We need a lid for the turning drum of a robot, 300 a year. It keeps hands and chips out of the cables, and carries only what people lean or lay on it.

Datum: the drum's axis, on its top face. The drum is Ø356, with a ledge inward to Ø320. Seven M5 threads are waiting: six at radius 169, at −92°, −45°, 0°, 45°, 92° and 116°, and one at (−47, −96). An arm's neck rises in front. The lid must stay behind the line (−90, 190), (−98, 0), (−96, −36), (−57, −100), (−18, −190).

A motor stands on the axis, 18 mm proud of the top face; its cap measures 113 mm over the corners. A 28 mm plug points from it along +x to x = 140, at the height of the lid; the motor's socket behind it is 32 mm square and reaches x = 68. A Ø38 buffer stands at (155, 113). The lid must come off with motor and plug in place.

The lid is flat and lightly loaded, so 3 mm DC01 sheet, laser cut and painted, is enough. A pressed lid would need a tool that 300 a year won't repay.

The outline is the drum's circle less 0.5 mm, cut off along the neck's line. In the middle is a keyhole. Its round part has a radius of 62 mm and clears the cap's corners by over 5 mm. Its slot is 38 mm wide and runs to x = 148, so the plug has 5 mm at each side and 8 mm at its end, and the socket 3 mm at each side.

The steel alone wouldn't keep chips out: the keyhole stands open by up to 12 mm round the cap, which is 100 mm over its flats, and by up to 8 mm round the plug. So a 2 mm sheet of soft NBR rubber is glued on top, with 10 mm of overlap round the keyhole. Its opening is 0.5 mm too small on each side of cap and socket, since the lid can shift by 0.4 mm on its screws, and so it lies against both. For the plug it has only a slit along the middle, to x = 140, and the flaps on either side lie on the plug. The rubber lifts off with the lid. It is a piece of its own, and the model shows the steel alone.

The lid is lifted over the motor and drawn off backwards, with nothing unplugged. The buffer stands across the rim, so the edge has a bite of 20.5 mm radius round it, and the buffer is unscrewed first. The seven screw holes are 5.8 mm, to take up the casting's tolerances.

The model, in CadQuery:

```python
"""Turret lid."""

import math
import cadquery as cq

SHEET = 3
CLEARANCE = {3: 3.4, 4: 4.5, 5: 5.5, 6: 6.6, 8: 9, 16: 18}


def polar(radius, angle):
    return radius * math.cos(math.radians(angle)), radius * math.sin(math.radians(angle))


REAR_BUFFER_D = 38  # behind the upper arm
DRUM_R = 178
LID_FRONT = ((-90, 190), (-98, 0), (-96, -36), (-57, -100), (-18, -190))  # its edge round the root of the neck
LID_BOLT_D = 5
LID_BOLTS = (*(polar(169, a) for a in (-92, -45, 0, 45, 92, 116)), (-47, -96))
KEYHOLE_R, KEYHOLE_WIDTH, KEYHOLE_END = 62, 38, 148  # a rubber sheet, glued on top and undrawn, closes it round motor and plug
BUFFER_AT = (155, 113)


def lid_outline(radius=DRUM_R):
    """The drum's circle, cut back round the root of the neck."""
    front = cq.Workplane("XY").polyline([*LID_FRONT, (200, -190), (200, 190)]).close().extrude(SHEET)
    return cq.Workplane("XY").circle(radius).extrude(SHEET).intersect(front)


keyhole = (
    cq.Workplane("XY")
    .center((KEYHOLE_END - KEYHOLE_WIDTH / 2) / 2, 0)
    .slot2D(KEYHOLE_END + KEYHOLE_WIDTH / 2, KEYHOLE_WIDTH)
    .extrude(SHEET)
    .union(cq.Workplane("XY").circle(KEYHOLE_R).extrude(SHEET))
)
buffer = cq.Workplane("XY").center(*BUFFER_AT).circle(REAR_BUFFER_D / 2 + 1.5).extrude(SHEET)
bolt_holes = cq.Workplane("XY").pushPoints(LID_BOLTS).circle((CLEARANCE[LID_BOLT_D] + 0.3) / 2).extrude(SHEET)

result = lid_outline(DRUM_R - 0.5).cut(keyhole).cut(buffer).cut(bolt_holes)
```
